This is the central housing of a small steering servo, 40 x 20 mm and 20.6 mm between joint faces. Heights run from the lower joint face, x from the middle.

- x -10: output bearing, 13 mm outside, 4 wide, top at 16.5; carries up to 380 N with a 25 mm arm. A 17 mm gear turns above 20.2.
- x 1.25: pin bush, 4.5 mm outside, 2.6 long, top at 16.7. A 15.9 mm wheel turns round this axis at 16.75 to 17.95.
- x 10.25: motor, 16 x 13 mm, face at 13.7, 4 mm boss, two M1.6 screws 11 mm apart. Its pinion meets the wheel. Above it a 4 mm flanged bush seats at 22.0, inside a wheel bored 7.6 mm.
- Sensor board against 8.4, M1.6 screws at x -4.4, y ±5.8; control board's rim against 0.
- Both covers: M1.6 screws at ±18.4, ±8.4; 30 x 0.5 mm sealing rings.
- The lead's rubber strain relief, 6.6 mm wide, lies in the lower cover and comes in at the x -20 end, its top at -0.4.
- The motor sheds 4 W.
- 3,000 a year.

The housing has to hold three axes true to each other and lead heat out, so it is milled from solid 6061-T6, with the bearing and bush seats cut in one holding.

A deck at 16.5 mm carries the axes. Over the motor pinion it rises into a 7 mm hood, which clears the 7.6 mm wheel bore by 0.3 mm all round. A window 1.8 mm high lets the 15.9 mm wheel in to the pinion. One 4 mm hole through the hood takes the motor's boss from below and the flanged bush from above, so the two share an axis.

Each joint has a lip 1.4 mm high that locates the cover and carries the sealing ring. The upper lip is relieved to 17.3 mm round the 17 mm gear.

The motor bore is 16.1 mm, leaving a film of heat paste. Long side grooves, 0.4 mm deep, add some cooling surface and still leave 1.55 mm of wall beside the motor. They run out across the corners and interrupt the lower screws' threads.

CAD program (build123d, mm):

```python
"""Middle case. Origin in the lower joint face; constants ending in _Z count from the servo's base, COVER_H below it."""

import math
from collections import namedtuple
from build123d import *

LENGTH, WIDTH, CORNER_R = 40, 20, 1
COVER_H = 4.4
MIDDLE_H = 20.6
SEAM_Z = COVER_H + MIDDLE_H
OUTPUT_X = -10
SCREW_X = 18.4
SCREW_Y = 8.4
GROOVE_W, GROOVE_LIFT, GROOVE_PITCH = 1.5, 1.3, 4
GROOVE_DEPTH = 0.4
GROOVE_CORNER = 5  # the long grooves run out across the corners at 45 degrees
NOTCHES = ((2.6, 3.5), (4.5, 4.9))  # lower and upper row: length at the left and right end of each side
WALL, ROOM_CORNER, ROOM_R = 1, 5.2, 4.5  # eight-sided room that clears the screws
LIP_H = 1.4
LIP_T = 0.5
LIP_PLAY = 0.02
REBATE_H = 0.4
LEAD_IN, LEAD_IN_ANGLE = 0.3, 30  # on seats, bores and lips
TAPER = LEAD_IN * math.tan(math.radians(LEAD_IN_ANGLE))
M16 = 1.6
M16_CORE = 1.25
M16_CLEAR = 1.8
CASE_TAP_DEPTH = 6.4  # the core holes go right through
SENSOR_TAP_DEPTH, SENSOR_DRILL_DEPTH = 4.6, 5.4
Gear = namedtuple("Gear", "module teeth shift backlash pressure_angle trim", defaults=(0,))
PINION_1, WHEEL_2 = Gear(0.3, 15, 0.7, 0.02, 20, 0.05), Gear(0.3, 45, -0.7, 0.05, 20)
PINION_3, OUTPUT_GEAR = Gear(0.5, 12, 0.5, 0.015, 25, 0.1), Gear(0.5, 33, -0.5, 0.015, 25)
CENTRE_X = OUTPUT_X + PINION_3.module * (PINION_3.teeth + OUTPUT_GEAR.teeth) / 2
MOTOR_X = CENTRE_X + PINION_1.module * (PINION_1.teeth + WHEEL_2.teeth) / 2
BUSH_D, BUSH_L, BUSH_PROUD = 4.5, 2.6, 0.2
SECOND_BUSH_D = 4
HOOD_D, WINDOW_D, WINDOW_PLAY, WINDOW_H = 7, 16, 0.25, 1.8  # a hood over the motor pinion carries the flanged bush; the 15.9 mm wheel reaches in by its window
GEAR_ROOM_D = 17.3  # the lip is relieved round the output gear
DECK_Z = 20.9
HOOD_Z = SEAM_Z + LIP_H
LOWER_BEARING = (5, 13, 4)
BEARING_SEAT_D = 12.99  # N7: the outer rings are pressed in
SHOULDER_D = 11
MOTOR_BORE = 16.1
MOTOR_FACE_Z = 18.1
MOTOR_SCREW_PITCH = 11
BOARD_RELIEF = 0.7
BAY_END_X, BAY_LEDGE, SENSOR_SEAT_Z = 0.5, 1.2, 12.8
SENSOR_SCREWS = [(5.6, y) for y in (-5.8, 5.8)]
NECK_W, NECK_L = 6.6, 3.2  # the lead's strain relief; the lower lip is notched over it, but keeps its first 0.4 mm for the sealing ring
DOWN = [0, 0, -1]
FLIP = Rot(180, 0, 0)
ON_FACE = (Align.CENTER, Align.CENTER, Align.MIN)
UNDER_FACE = (Align.CENTER, Align.CENTER, Align.MAX)
CASE_SCREWS = [(sx * SCREW_X, sy * SCREW_Y) for sx in (-1, 1) for sy in (-1, 1)]
MOTOR_SCREWS = [(MOTOR_X, s * MOTOR_SCREW_PITCH / 2) for s in (-1, 1)]


def body_outline():
    with BuildSketch() as outline:
        RectangleRounded(LENGTH, WIDTH, CORNER_R)
    return outline.sketch


def room_corners(grow=0.0, end_x=None, start_x=None):
    """The eight-sided inside of the case, grown all round, and cut short at either end."""
    x, y = LENGTH / 2 - WALL + grow, WIDTH / 2 - WALL + grow
    corner = ROOM_CORNER + grow * (2 - math.sqrt(2))
    start = -x if start_x is None else start_x
    half = [(start, corner - y - x - start), (corner - x, -y)] + ([(x - corner, -y), (x, corner - y)] if end_x is None else [(end_x, -y)])
    return half + [(px, -py) for px, py in reversed(half)]


def room_outline(grow=0.0, end_x=None, start_x=None):
    with BuildSketch() as outline:
        Polygon(*room_corners(grow, end_x, start_x), align=None)
        fillet(outline.vertices(), ROOM_R + grow)
    return outline.sketch


def groove_cuts():
    """Each row of the middle case's grooves: its height, its depth along the sides, and its corner cuts (left, right)."""
    long = (GROOVE_DEPTH, (GROOVE_CORNER, GROOVE_CORNER))
    rows = [long, (0, NOTCHES[0]), (0, NOTCHES[1]), long]
    return [(GROOVE_LIFT + k * GROOVE_PITCH, depth, corners) for k, (depth, corners) in enumerate(rows)]


def bore_with_lead_in(d, depth):
    """What is cut away for a seat that goes down from the origin."""
    with BuildPart() as seat:
        Cylinder(d / 2, depth, align=UNDER_FACE)
        Cone(d / 2, d / 2 + TAPER, LEAD_IN, align=UNDER_FACE)
    return seat.part


def pilot_lip():
    """Solid, and standing on the origin."""
    with BuildPart() as lip:
        extrude(room_outline(-LIP_PLAY), LIP_H)
        end = lip.faces().sort_by(Axis.Z)[-1]
        chamfer(end.edges(), TAPER, LEAD_IN, reference=end)
    return lip.part


deck, hood, motor_face, sensor_seat = (z - COVER_H for z in (DECK_Z, HOOD_Z, MOTOR_FACE_Z, SENSOR_SEAT_Z))
lip, motor_bore = pilot_lip(), bore_with_lead_in(MOTOR_BORE, motor_face - BOARD_RELIEF)
bearing_seat, bush_seat, hood_hole = (bore_with_lead_in(*size) for size in ((BEARING_SEAT_D, LOWER_BEARING[2]), (BUSH_D, BUSH_L - BUSH_PROUD), (SECOND_BUSH_D, hood - motor_face)))
with BuildPart() as case:
    extrude(body_outline(), MIDDLE_H)
    add([Pos(0, 0, MIDDLE_H) * lip, FLIP * lip])
    # The sunk gear deck, and the hood with its window
    extrude(Plane.XY.offset(deck) * room_outline(-LIP_T), MIDDLE_H, mode=Mode.SUBTRACT)
    with Locations((OUTPUT_X, 0, deck)):
        Cylinder(GEAR_ROOM_D / 2, MIDDLE_H, align=ON_FACE, mode=Mode.SUBTRACT)
    with Locations((MOTOR_X, 0, deck)):
        Cylinder(HOOD_D / 2, hood - deck, align=ON_FACE)
    with Locations((CENTRE_X + WINDOW_PLAY, 0, deck)):
        Cylinder(WINDOW_D / 2, WINDOW_H, align=ON_FACE, mode=Mode.SUBTRACT)
    # From below: the board's recess, the lip's notch over the strain relief, the electronics bay and the motor bore
    extrude(room_outline(-LIP_T), LIP_H, dir=DOWN, mode=Mode.SUBTRACT)
    with Locations((-LENGTH / 2, 0, -REBATE_H)):
        Box(2 * NECK_L, NECK_W, LIP_H, align=UNDER_FACE, mode=Mode.SUBTRACT)
    extrude(room_outline(-BAY_LEDGE), BOARD_RELIEF, mode=Mode.SUBTRACT)
    extrude(room_outline(-BAY_LEDGE, BAY_END_X), sensor_seat, mode=Mode.SUBTRACT)
    with Locations((MOTOR_X, 0)):
        Cylinder(MOTOR_BORE / 2 + TAPER, BOARD_RELIEF, align=ON_FACE, mode=Mode.SUBTRACT)
    add(Pos(MOTOR_X, 0, BOARD_RELIEF) * FLIP * motor_bore, mode=Mode.SUBTRACT)
    with Locations(*MOTOR_SCREWS):
        Cylinder(M16_CLEAR / 2, deck, align=ON_FACE, mode=Mode.SUBTRACT)
    # Seats of the three axes; one hole in the hood takes both the second bush and the motor's boss
    add([Pos(OUTPUT_X, 0, deck) * bearing_seat, Pos(CENTRE_X, 0, deck) * bush_seat, Pos(MOTOR_X, 0, hood) * hood_hole], mode=Mode.SUBTRACT)
    with Locations((OUTPUT_X, 0)):
        Cylinder(SHOULDER_D / 2, deck, align=ON_FACE, mode=Mode.SUBTRACT)
    # Tapped holes
    with Locations(*CASE_SCREWS):
        Cylinder(M16_CORE / 2, MIDDLE_H, align=ON_FACE, mode=Mode.SUBTRACT)
    for z, way in ((0, ON_FACE), (MIDDLE_H, UNDER_FACE)):
        with Locations(*[(x, y, z) for x, y in CASE_SCREWS]):
            Cylinder(M16 / 2, CASE_TAP_DEPTH, align=way, mode=Mode.SUBTRACT)
    with Locations(*[(OUTPUT_X + x, y, sensor_seat) for x, y in SENSOR_SCREWS]):
        Cylinder(M16 / 2, SENSOR_TAP_DEPTH, align=ON_FACE, mode=Mode.SUBTRACT)
        Cylinder(M16_CORE / 2, SENSOR_DRILL_DEPTH, align=ON_FACE, mode=Mode.SUBTRACT)
    # Cooling grooves and corner notches, alike on both sides
    x, y = LENGTH / 2, WIDTH / 2
    for z, depth, (left, right) in groove_cuts():
        with BuildSketch(Plane.XY.offset(z)):
            with PolarLocations(0, 2):
                Polygon((-x, -y), (left - x, -y), (-x, left - y), align=None)
                Polygon((x, -y), (x, right - y), (x - right, -y), align=None)
            if depth:
                with GridLocations(0, WIDTH, 1, 2):
                    Rectangle(LENGTH, 2 * depth)
        extrude(amount=GROOVE_W, mode=Mode.SUBTRACT)

result = case.part
```
